In a fast turn a racing boat's stern slides outward. A thin fin at each corner of the transom has to resist that. Datum: the fin's pivot.

- Clamped by one M4 screw between a bracket lug 13 mm wide and a washer 14 mm in diameter. The screw's length leaves 3 mm for the fin.
- The driver slackens the screw, swings the fin and tightens it again. Usual setting: swept back 50 degrees from hanging straight down.
- At that setting it must reach at least 20 mm below the hull's lower corner, which lies 7 mm below the pivot.
- 40 N sideways in a turn.
- Must part the water with little spray; fits either side of the boat.
- Salt water and occasional knocks.
- 600 a year.

A flat plate, sharpened equally on both faces, serves port and starboard alike. It is laser cut from 1.9 mm 7075-T6, then bevelled and anodised.

I take the 40 N at the tip, the worst place. Over 55 mm to the washer's edge it gives 2,200 N mm on a section 26 × 1.9 mm: 2,200 / 16 = about 140 MPa, far below this alloy's yield, which leaves a reserve for knocks.

Hanging straight, the fin reaches 62 mm below the pivot. Swept back 50 degrees its tip is 30 mm below the pivot, so 23 mm of it works below the hull's corner. The leading edge is one long arc, bevelled over 4 mm on each face to an edge of 0.3 mm. The bevel starts 12 mm below the pivot, so the washer clamps full thickness. The head is rounded at about 8 mm from the pivot, which covers the washer, and the hole is 4.3 mm.

The model, in build123d:

```python
"""Turn fin."""

import math
from build123d import *

FIN_T = 1.9
FIN_TIP, FIN_BELLY, FIN_HEAD, FIN_BACK, FIN_BEVEL, FIN_EDGE = (13, -62), (-3, -34), 8, (19, -8), 4, 0.3
sin, cos, tan = (lambda angle, f=f: f(math.radians(angle)) for f in (math.sin, math.cos, math.tan))
SIDES = (1, -1)


def outline(points, radius=0, plane=Plane.XY):
    """A sketch through the points, its corners rounded."""
    with BuildSketch(plane) as sketch:
        with BuildLine():
            Polyline(*points, close=True)
        make_face()
        if radius:
            fillet(sketch.vertices(), radius)
    return sketch.sketch


def polar(r, angle):
    return r * cos(angle), r * sin(angle)


FIN_EDGE_ARC = Edge.make_three_point_arc((-FIN_HEAD, 0), FIN_BELLY, FIN_TIP)  # the leading edge
FIN_BEVEL_FROM = -FIN_HEAD - 4  # it is sharp from here down

centre, r = FIN_EDGE_ARC.arc_center, FIN_EDGE_ARC.radius
with BuildPart() as fin:
    with BuildSketch():
        with BuildLine():
            add(FIN_EDGE_ARC)
            head = TangentArc((-FIN_HEAD, 0), (FIN_HEAD / 4, FIN_HEAD), tangent=-(FIN_EDGE_ARC % 0))
            TangentArc(head @ 1, FIN_BACK, tangent=head % 1)
            Polyline(FIN_BACK, (FIN_TIP[0] + 1.5, FIN_TIP[1]), FIN_TIP)
        make_face()
        Circle(4.3 / 2, mode=Mode.SUBTRACT)
    extrude(amount=FIN_T / 2, both=True)
    start = math.degrees(math.asin((centre.Y - FIN_BEVEL_FROM) / r))
    for side in SIDES:
        lean = (FIN_T - FIN_EDGE) / 2 / FIN_BEVEL
        bevel = outline([(r + 1, side * (FIN_EDGE / 2 - lean)), (r - FIN_BEVEL - 1, side * (FIN_T / 2 + lean)), (r + 1, side * FIN_T)], plane=Plane(centre, polar(-1, start) + (0,), polar(-1, start - 90) + (0,)))
        revolve(bevel, Axis(centre, (0, 0, 1)), 60, mode=Mode.SUBTRACT)

result = fin.part
```
